Please design the upright that carries one end of a portal beam, from which a robot arm hangs.

Take the top face of the foot plate as z = 0, with the upright's axis at its centre. The plate over it lies at z = 2,490, and both plates are level. Stiffening webs 15 mm thick meet the upright on three sides. Their edges stand 125 mm from the axis, and their middles 97.5 mm to either side of it, so they need flat surface out to 105 mm.

The upright carries 3 kN downward. When the arm swings, it also takes 200 N sideways at z = 2,655, and may sway no more than 0.1 mm there. It stands indoors in a dusty workshop. We need 400 a year.

The sway decides this part; 3 kN downward is under 1 MPa even with a 4 mm wall. The webs fix the outside at 250 mm square, so the wall is what I can choose.

With a 10 mm wall the second moment of area is about 8.8×10⁷ mm⁴, and the sway is 200 × 2,655³ / (3 × 210,000 × 8.8×10⁷) = 0.07 mm. A 4 mm wall would sway about 0.15 mm, which is too much.

I use standard square tube in S235, which welds well. The outer corners have a 20 mm radius, so the flats run to 105 mm from the middle, just where the outer faces of the webs lie. Cold-formed tube with this wall comes with corners of 20 to 30 mm, and 30 mm would leave a gap of 1.7 mm under the webs' outer faces. So the order must ask for hot-finished tube, whose corners are usually about 15 mm, and limit the radius to 20 mm.

The only shaping is two square saw cuts, 2,490 mm apart, and a vent hole. The ends need no bevel. Their plates shut the tube, though, and without a vent, air heated by the last weld would blow through the molten metal. So a 12 mm hole is drilled through the wall on the side without webs, 100 mm above the foot plate, before the tube is welded. It is painted together with the parts welded to it.

The model, in CadQuery:

```python
"""Column."""

import cadquery as cq

TUBE = 250
TUBE_R = 20
TUBE_WALL = 10
COLUMN = 2490
VENT_D, VENT_Z = 12, 100  # for welding

side = TUBE
wall = TUBE_WALL
r = TUBE_R
length = COLUMN

bore = (
    cq.Workplane("XY")
    .rect(side - 2 * wall, side - 2 * wall)
    .extrude(length)
    .edges("|Z")
    .fillet(r - wall)
)

# +x is the side without webs
vent = (
    cq.Workplane("YZ", origin=(side / 2, 0, VENT_Z))
    .circle(VENT_D / 2)
    .extrude(1.5 * wall, both=True)
)

tube = (
    cq.Workplane("XY")
    .rect(side, side)
    .extrude(length)
    .edges("|Z")
    .fillet(r)
    .cut(bore)
    .cut(vent)
)

result = tube
```
